Design one cover for the sides of a robot's forearm, ideally the same for left and right. Each arm takes two, which makes 800 a year.

Datum: the wrist axis and the forearm's milled side face, x toward the tool, y up. The face is 95 high at the axis and ends round there. Toward the elbow it swells to 105 at x = -240 and shrinks to 91 at a milled step at x = -306. M3 threads: (-299, ±30), (-235, ±47), (-135, ±45.5), (-34, ±43.5), (43.5, 0). A gasket squeezed to 0.8 lies between.

Under one cover a belt drive runs: a pulley and shaft on the wrist axis stand 22.4 out of the face, and a Ø33 pulley at x = -115 stands 16.4 out. Round the shaft lies an Ø82 bearing cap, whose rim stands 3.4 out and has a notch 21 wide for a boss at the front screw. The other cover hides live leads, so a metal cover must be earthed. Chips and coolant mist fly about.

The belt drive sets the depth. The cover rises from 12.6 near the elbow to 30.6 over the wrist axis. With 0.8 of gasket and a 4 mm wall, the shaft end has 0.8 + 30.6 - 4 - 22.4 = 5.0 mm, and the second pulley about 2.8 mm at its edge toward the elbow.

Upper and lower halves are mirror images, so the same piece fits left and right. One pattern then serves all 800. It is sand-cast in A356, rim down over a core, and needs no die.

Rim, holes, pockets and the elbow end are milled. The end stands 0.5 from the forearm's step. The M3 heads sit on 4 mm lands in pockets 12 wide that open through the flank; M3 × 10 screws then reach 5 mm into their threads. One land stays bare for a serrated earthing washer.

The part in build123d (millimetres):

```python
"""Forearm cover. z = 0 is its milled rim, 0.8 outside the forearm's face; z points away from the forearm."""

from collections import namedtuple
from functools import cache
from math import cos, radians, sin, tan
from build123d import *

COVER_WALL = 4
STOCK = 2  # machining stock
DRAFT = tan(radians(1))
LEAD = 0.5  # lead-in chamfers
END_GAP = 0.5  # where a cover's end meets a step: both are milled, the end in one set-up with the screw holes
PITCH = {3: 0.5, 4: 0.7, 5: 0.8, 6: 1, 8: 1.25, 10: 1.5}
CLEAR = {3: 3.4, 4: 4.5, 5: 5.5, 6: 6.6, 8: 9, 10: 11}
NICK = 0.8  # depth of a 90 degree index line
FOREARM_STEP = -306  # where the covers begin
PRONG_RADIUS = 48.5
FOREARM_COVER = [  # x, half height, half height of the flat, depth, fullness
    (FOREARM_STEP + END_GAP, 45.5, 25, 12.6, 0.3), (-270, 50, 25, 12.6, 0.4), (-235, 52.4, 24, 13, 0.5), (-176, 51.7, 22, 18, 0.55), (-105, 50.1, 20, 25, 0.62),
    (-37, 48.1, 17.5, 30.4, 0.68), (0, 47.3, 17, 30.6, 0.68)]
FOREARM_SCREWS = [(-299, 30, 180), (-299, -30, 180), (-235, 47, 90), (-235, -47, -90), (-135, 45.5, 90), (-135, -45.5, -90), (-34, 43.5, 90), (-34, -43.5, -90), (43.5, 0, 0)]
FOREARM_SCALLOP, FOREARM_LAND = 12, 4
ADD = Mode.ADD
CUT = Mode.SUBTRACT
ON_FLOOR = (Align.CENTER, Align.CENTER, Align.MIN)
ORIGIN = Location()


def disc(places, diameter, z0, z1, mode=ADD):
    """A round boss or hole from z0 to z1 at each place."""
    with Locations(*[p * Pos(0, 0, z0) for p in (places if isinstance(places, list) else [places])]):
        Cylinder(diameter / 2, z1 - z0, align=ON_FLOOR, mode=mode)


def block(xs, ys, zs, mode=ADD, place=ORIGIN):
    with Locations(place * Pos(sum(xs) / 2, sum(ys) / 2, sum(zs) / 2)):
        Box(abs(xs[1] - xs[0]), abs(ys[1] - ys[0]), abs(zs[1] - zs[0]), mode=mode)


def path(points):
    """A closed sketch. A corner is (u, v); ("arc", u, v) is a point that the way to the next corner bends through."""
    edges, last, through = [], points[0], None
    for point in [*points[1:], points[0]]:
        if point[0] == "arc":
            through = point[1:]
            continue
        edges.append(Edge.make_three_point_arc(last, through, point) if through else Edge.make_line(last, point))
        last, through = point, None
    return Face(Wire(edges))


def turn(profile, mode=ADD, place=ORIGIN):
    """Revolves (radius, height) points about the place's z axis."""
    revolve(place * (Plane.XZ * path(profile)), Axis(place.position, Plane(place).z_dir), mode=mode)


def across(outline, y0, y1, mode=ADD):
    """Extrudes an (x, z) sketch along y."""
    extrude(Pos(0, y0, 0) * (Plane.XZ * outline), y1 - y0, dir=(0, 1, 0), mode=mode)


def polar(radius, angle, u=0, v=0):
    return (u + radius * cos(radians(angle)), v + radius * sin(radians(angle)))


def row_at(rows, x):
    """The row at x, on curves that pass through the given rows and never overshoot them."""
    k = max(0, min(len(rows) - 2, sum(r[0] <= x for r in rows) - 1))
    rate = lambda i, j: (rows[i + 1][j] - rows[i][j]) / (rows[i + 1][0] - rows[i][0])

    def slope(i, j):
        p, q = rate(max(i - 1, 0), j), rate(min(i, len(rows) - 2), j)
        return 2 * p * q / (p + q) if p * q > 0 else 0

    h = rows[k + 1][0] - rows[k][0]
    t = (x - rows[k][0]) / h
    return (x, *[(1 + 2 * t) * (1 - t) ** 2 * rows[k][j] + t * (1 - t) ** 2 * h * slope(k, j) + t * t * (3 - 2 * t) * rows[k + 1][j] + t * t * (t - 1) * h * slope(k + 1, j)
                 for j in range(1, len(rows[0]))])


def even(rows, count):
    """Rows at even steps: a loft through uneven sections bulges."""
    return [row_at(rows, rows[0][0] + (rows[-1][0] - rows[0][0]) * k / (count - 1)) for k in range(count)]


def pocket_shape(width, length=20):
    """Round at the screw, open toward +x."""
    return path([(0, width / 2), ("arc", -width / 2, 0), (0, -width / 2), (length, -width / 2), (length, width / 2)])


def spots(place, screws, z=0):
    """The places of a cover's screws; x is the way of each pocket."""
    return [place * Pos(u, v, z) * Rot(0, 0, way) for u, v, way in screws]


Flat = namedtuple("Flat", "note place xs ys depth walls", defaults=[""])  # a face at z = 0; walls: the limits that stand, as "x0 y1"
Seat = namedtuple("Seat", "note place d depth raw kind island", defaults=["", 0])  # a round recess over z = 0, round a cored hole; kind: "fit", "bore" (a fit, through), "through" or "back"
Holes = namedtuple("Holes", "note places d depth kind", defaults=["through"])  # down from z = 0; kind: "through", "ream", "blind", "sink", "tap" or "tap through"
Pockets = namedtuple("Pockets", "note places width depth")  # round a screw's head, open at the top and to one side
Slot = namedtuple("Slot", "note place length width depth radius", defaults=[0])  # down from z = 0, along x; with a radius it runs round z, and its length is an angle
Flank = namedtuple("Flank", "note place length depth")  # an upright face along x, down from z = 0; its stock lies on +y
Nick = namedtuple("Nick", "note place length")  # an index line along x, open at both ends


def drilled_depth(holes):
    return holes.depth + 3 * PITCH[holes.d]


def slot_shape(slot):
    half, r, end = slot.width / 2, slot.radius, slot.length
    if not r:
        return path([(0, half), ("arc", -half, 0), (0, -half), (end, -half), ("arc", end + half, 0), (end, half)])
    return path([(r - half, 0), ("arc", r, -half), (r + half, 0), ("arc", *polar(r + half, end / 2)), polar(r + half, end), ("arc", *polar(half, end + 90, *polar(r, end))), polar(r - half, end), ("arc", *polar(r - half, end / 2))])


def machine(cuts):
    """Cuts the features from the piece that is being built."""
    for cut in cuts:
        if isinstance(cut, Flat):
            block(cut.xs, cut.ys, (0, cut.depth), CUT, cut.place)
        elif isinstance(cut, Seat):
            r, below = cut.d / 2, -STOCK * (cut.kind in ("bore", "through"))
            mouth = [(r, cut.depth - LEAD), (r + LEAD + 0.2, cut.depth + 0.2)] if cut.kind in ("fit", "bore") else [(r, cut.depth)]
            turn([(cut.island / 2, below), (r, below), *mouth, (cut.island / 2, mouth[-1][1])], CUT, cut.place)
        elif isinstance(cut, Pockets):
            extrude([p * pocket_shape(cut.width) for p in cut.places], cut.depth, dir=Plane(cut.places[0]).z_dir, mode=CUT)
        elif isinstance(cut, Slot):
            extrude(cut.place * Pos(0, 0, 1) * slot_shape(cut), cut.depth + 1, dir=-Plane(cut.place).z_dir, mode=CUT)
        elif isinstance(cut, Flank):
            block((-cut.length / 2, cut.length / 2), (0, STOCK + 1), (-cut.depth, STOCK + 1), CUT, cut.place)
        elif isinstance(cut, Nick):
            extrude(cut.place * (Plane.YZ * path([(0, -NICK), (NICK + 1, 1), (-NICK - 1, 1)])), cut.length, dir=Plane(cut.place).x_dir, mode=CUT)
        else:
            disc(cut.places, cut.d, -cut.depth - 2 * (cut.kind in ("through", "ream", "tap through")), 1, CUT)
            if cut.kind == "tap":
                disc(cut.places, cut.d - PITCH[cut.d], -drilled_depth(cut), 0, CUT)


QUARTER = Rot(0, 0, 90)


def screw_bosses(places, width, height, start=-STOCK - 2):
    """Leaves metal round a cover's screw pockets, with draft."""
    for place in places:
        loft([place * Pos(0, 0, z) * pocket_shape(width + 6 + 4 * DRAFT * z) for z in (start, height)], mode=CUT)


def cover_cuts(frame, screws, xs, ys, size, land, width, depth):
    under = frame * Rot(180, 0, 0)
    return [Flat("rim", under, xs, (-ys[1], -ys[0]), STOCK + 2),
            Holes("screws", [p * Rot(180, 0, 0) for p in spots(frame, screws)], CLEAR[size], land),
            Pockets("screw pockets", spots(frame, screws, land), width, depth - land + 1)]


def cover_end(place, length, depth):
    """The place lies in the rim's plane, on the step that the cover meets; its y points to the step."""
    return Flank("end", place * Pos(0, -END_GAP) * Rot(0, 180, 0), length, depth)


def cover_flank(high, flat, depth, full, inset):
    """The forearm cover from its rim to its flat, in (across, depth)."""
    high, depth = high - inset, depth - inset
    return [(high + 0.2, -STOCK - bool(inset)), (high - 0.5, full * depth), (flat + (high - flat) * (0.15 + 0.7 * full), depth), (flat, depth)]


@cache
def forearm_dome(inset=0):
    """Along x, bulging toward z."""
    def section(points, whole=True):
        other = [(-u, v) for u, v in points] if whole else [(0, points[0][1]), (0, points[-1][1])]
        return Face(Wire([Edge.make_bezier(*points), Edge.make_line(points[-1], other[-1]), Edge.make_bezier(*other) if whole else Edge.make_line(*other), Edge.make_line(other[0], points[0])]))

    rows, start = even([(FOREARM_STEP - STOCK - 1, *FOREARM_COVER[0][1:]), *FOREARM_COVER[1:]], 14), FOREARM_COVER[0][0] + (inset or -STOCK)
    with BuildPart() as dome:
        loft([Plane.YZ.offset(x) * section(cover_flank(*sizes, inset)) for x, *sizes in rows])
        revolve(Plane.YZ * section(cover_flank(*rows[-1][1:], inset), False), Axis((0, 0, 0), (0, 0, -1)), 180)
        across(path([(start - 10 * DRAFT, -5), (start + 40 * DRAFT, 20), (start - 20, 20), (start - 20, -5)]), -60, 60, CUT)
    return dome.part


@cache
def forearm_cover_room():
    with BuildPart() as room:
        add(forearm_dome(COVER_WALL))
        screw_bosses(spots(ORIGIN, FOREARM_SCREWS), FOREARM_SCALLOP, 32)
    return room.part


FOREARM_COVER_CUTS = [*cover_cuts(ORIGIN, FOREARM_SCREWS, (FOREARM_STEP - 2, PRONG_RADIUS + 2), (-55, 55), 3, FOREARM_LAND, FOREARM_SCALLOP, FOREARM_COVER[-1][3]),
                      cover_end(Pos(FOREARM_STEP, 0) * QUARTER, 100, 14)]


@cache
def make_forearm_cover():
    with BuildPart() as cover:
        add(forearm_dome())
        add(forearm_cover_room(), mode=CUT)
        machine(FOREARM_COVER_CUTS)
    return cover.part


result = make_forearm_cover()
```
